We need a holder for the rubber grommet through which eight leads enter a steered wheel unit. The grommet is bought: it snaps into a 74 mm hole in 3 mm sheet and is 86 mm across.

The holder sits on the flat top of a steel ring with a 124 mm bore, centred on the steering axis. The ring has four M6 tapped holes on 154 mm, at 45° to the axle. It also has eight M10 screws in 18 mm counterbores on 152 mm, the first at 22.5°. A socket key must reach those with the holder in place. The leads also need tying loosely close to the grommet.

Take 100 N from the leads along the axis. Indoor air, damp at times. Make 400 a year.

The grommet settles the hole and the thickness, so this is a flat 3 mm blank. I laser cut it in 304, which needs no coating on its cut edges.

A full disc would cover the M10 screws. I use a 110 mm hub with four arms to the M6 holes. The nearest M10 centres are about 29 mm to the side of each arm's centreline, where the arm is only some 20 mm wide, so a key passes freely. The arms widen to about 34 mm at the hub and blend into it with 8 mm radii.

Each arm takes 25 N over about 40 mm. Beside the screw hole 8.4 mm of width remains, so the stress is 25 × 40 / (8.4 × 9 / 6) = 80 MPa at most, well below yield.

Pairs of 3 mm holes at the arm roots take cable ties.

CAD program (FreeCAD, mm):

```python
"""Cable bracket."""

import math
import FreeCAD as App
import Part
from FreeCAD import Vector

CLEAR = {3: 3.4, 4: 4.5, 5: 5.5, 6: 6.6, 8: 9, 10: 11}


def polar(radius, angle):
    return radius * math.cos(math.radians(angle)), radius * math.sin(math.radians(angle))


BRACKET_PCD = 154
BRACKET_T, BRACKET_HUB, BRACKET_HOLE, BRACKET_ROOT, BRACKET_TIP, BRACKET_BLEND = 3, 110, 74, 22, 7, 8
TIE_HOLE, TIE_PCD, TIE_SPREAD = 3, 98, 3.5

ORIGIN, Z = Vector(0, 0, 0), Vector(0, 0, 1)
ANGLES = (45, 135, 225, 315)


def make_arm():
    x, y = polar(BRACKET_TIP, 68)
    x += BRACKET_PCD / 2
    root = BRACKET_HUB / 2 - 15
    flanks = Part.makePolygon([
        Vector(x, y, 0),
        Vector(root, BRACKET_ROOT, 0),
        Vector(root, -BRACKET_ROOT, 0),
        Vector(x, -y, 0),
    ])
    tip = Part.Arc(Vector(x, -y, 0), Vector(BRACKET_PCD / 2 + BRACKET_TIP, 0, 0), Vector(x, y, 0))
    outline = Part.Wire(flanks.Edges + [tip.toShape()])
    arm = Part.Face(outline).extrude(Vector(0, 0, BRACKET_T))
    return arm.cut(Part.makeCylinder(CLEAR[6] / 2, BRACKET_T, Vector(BRACKET_PCD / 2, 0, 0)))


def make_bracket():
    arm = make_arm()
    # the hub's seam is turned into the first arm
    hub = Part.makeCylinder(BRACKET_HUB / 2, BRACKET_T).rotated(ORIGIN, Z, ANGLES[0])
    star = hub.multiFuse([arm.rotated(ORIGIN, Z, a) for a in ANGLES]).removeSplitter()

    # upright edges where the arms meet the hub
    roots = []
    for e in star.Edges:
        c = e.CenterOfMass
        if abs(c.z - BRACKET_T / 2) < 0.01 and abs(math.hypot(c.x, c.y) - BRACKET_HUB / 2) < 0.01:
            roots.append(e)
    star = star.makeFillet(BRACKET_BLEND, roots)

    holes = [Part.makeCylinder(BRACKET_HOLE / 2, BRACKET_T)]
    for a in ANGLES:
        for y in (TIE_SPREAD, -TIE_SPREAD):
            tie = Part.makeCylinder(TIE_HOLE / 2, BRACKET_T, Vector(TIE_PCD / 2, y, 0))
            holes.append(tie.rotated(ORIGIN, Z, a))
    return star.cut(holes)


bracket = make_bracket()

result = bracket
Part.show(result)
```
